Four uprights inside a heated food cabinet carry removable wire slides. Design one upright; all four are alike. Datum: the liner wall is x = 0, the ledge it stands on is z = 0, and y is measured from the upright's centreline, positive away from the slide's middle.

- Slides are 8 mm wire. Each hook runs along y at x = 16.5 and ends in a bow whose outer face is at y = 16.9; the upright must locate that bow within about 1 mm.
- 40 mm below the hook a knee of the same wire presses back at x = 27.5. Nothing may stand further out than that.
- Hook centres sit at z = 80.5 and every 38.1 mm above, 31 positions in all.
- Two studs in the liner, at z = 178.5 and 1,138.5, have 7 mm necks, 12 mm heads and a 2.7 mm gap.

Up to 11 slides put 25 N each on the upright, and any one of them up to 50 N, 145 mm from the liner. It must lift out without tools. Air is at 90 °C. Annual need: 10,000.

A full slide's load pulls its hook with 50 x 128.5 / 40 = 161 N and pushes the knee back equally. I let both act on the same leg of a channel, so that they do not twist it.

The channel is 40 mm wide and 27.5 mm deep, in 2.28 mm aluminium 5052. Its outer leg stands 0.8 mm beyond the wire bow and locates the slide. At 10,000 a year, 1,280 mm long, it pays to punch the flat strip and roll it to shape.

The notches are 8.5 mm wide. The way in slopes down at 35° over a tooth and then drops, so a nudged hook slides back to its seat. The leg's edge is unbroken where the knee lands.

Two keyholes with 13 mm entries drop 14 mm over the studs. Their slots end 1.3 mm above the necks, which leaves the weight on the ledge and not on the studs.

CAD program (CadQuery, mm):

```python
"""Rack post. The web lies on x = 0 and the legs point to +x."""

from math import radians, tan
import cadquery as cq

SHEET = 1.52
POST_T = 2.28
BEND_R = 3
WIDTH = 655
HALF = WIDTH / 2
SIDES = (-1, 1)
SIDE_WOOL = 25
LINER_X = HALF - SIDE_WOOL - 2 * SHEET
OPENING = 544
FRAME_WALL = 2.5
LINER_RIVET_ZS = [200 + 320 * k for k in range(5)] + [1700]
HANGER_ZS = (LINER_RIVET_ZS[1], LINER_RIVET_ZS[4])  # the rack's studs load the liner right beside a rivet
DOOR_BACK = 10
COVER_Z = 329
SILL_Z = COVER_Z + DOOR_BACK  # the ledge's underside, above the floor
LEVELS = 11
NOTCH_PITCH = 38.1
FIRST_LEVEL = 382
LEDGE_Z = SILL_Z + FRAME_WALL
POST_W = 40
POST_D = LINER_X - OPENING / 2
POST_L = 1280
POST_Z = LEDGE_Z
WIRE_D = 8
HOOK_X = 16.5
HOOK_RISE = 40
NOTCH_W, NOTCH_LIFT, NOTCH_SLOPE, TOOTH_LAND = 8.5, 18, 35, 1.5
NOTCH_ZS = [FIRST_LEVEL + HOOK_RISE - POST_Z + (NOTCH_W - WIRE_D) / 2 + k * NOTCH_PITCH for k in range(3 * LEVELS - 2)]
HANGER_NECK = 7
HANGER_HEAD = 12
KEYHOLE_DROP = 14
KEYHOLE_PLAY = 0.3


def keyhole(rise=1):
    """Its slot drops over the neck of a hanger stud at the origin, and ends with this much rise."""
    slot_w = HANGER_NECK + 2 * KEYHOLE_PLAY
    head = cq.Workplane("YZ").center(0, -KEYHOLE_DROP).circle(HANGER_HEAD / 2 + 0.5).extrude(POST_T)
    return (
        cq.Workplane("YZ")
        .center(0, rise - KEYHOLE_DROP / 2)
        .slot2D(KEYHOLE_DROP + slot_w, slot_w, 90)
        .extrude(POST_T)
        .union(head)
    )


def notch_corners():
    """About the hook's seat: the way in slopes down over the tooth, and then drops."""
    h, edge, slope = NOTCH_W / 2, POST_D - HOOK_X, tan(radians(NOTCH_SLOPE))
    tooth, roof = (NOTCH_LIFT + s * h * tan(radians(90 - NOTCH_SLOPE) / 2) for s in SIDES)
    tip = tooth + (edge - TOOTH_LAND - h) * slope
    return [(-h, -h), (h, -h), (h, tooth), (edge - TOOTH_LAND, tip), (edge + 2, tip), (edge + 2, roof + (edge + 2 + h) * slope), (-h, roof)]


notch = (
    cq.Workplane("XZ", origin=(0, POST_W, 0))
    .polyline(notch_corners())
    .close()
    .extrude(2 * POST_W)
    .edges("|Y")
    .edges("<X or <Z")
    .fillet(NOTCH_W / 2 - 0.01)
)

channel = (
    cq.Workplane("XY")
    .box(POST_D, POST_W - 2 * POST_T, POST_L, centered=(False, True, False))
    .edges("|Z and <X")
    .fillet(BEND_R)
    .translate((POST_T, 0, 0))
)
post = (
    cq.Workplane("XY")
    .box(POST_D, POST_W, POST_L, centered=(False, True, False))
    .edges("|Z and <X")
    .fillet(BEND_R + POST_T)
    .cut(channel)
)
for z in NOTCH_ZS:
    post = post.cut(notch.translate((HOOK_X, 0, z)))
for z in HANGER_ZS:
    post = post.cut(keyhole().translate((0, 0, z - POST_Z)))

result = post
```
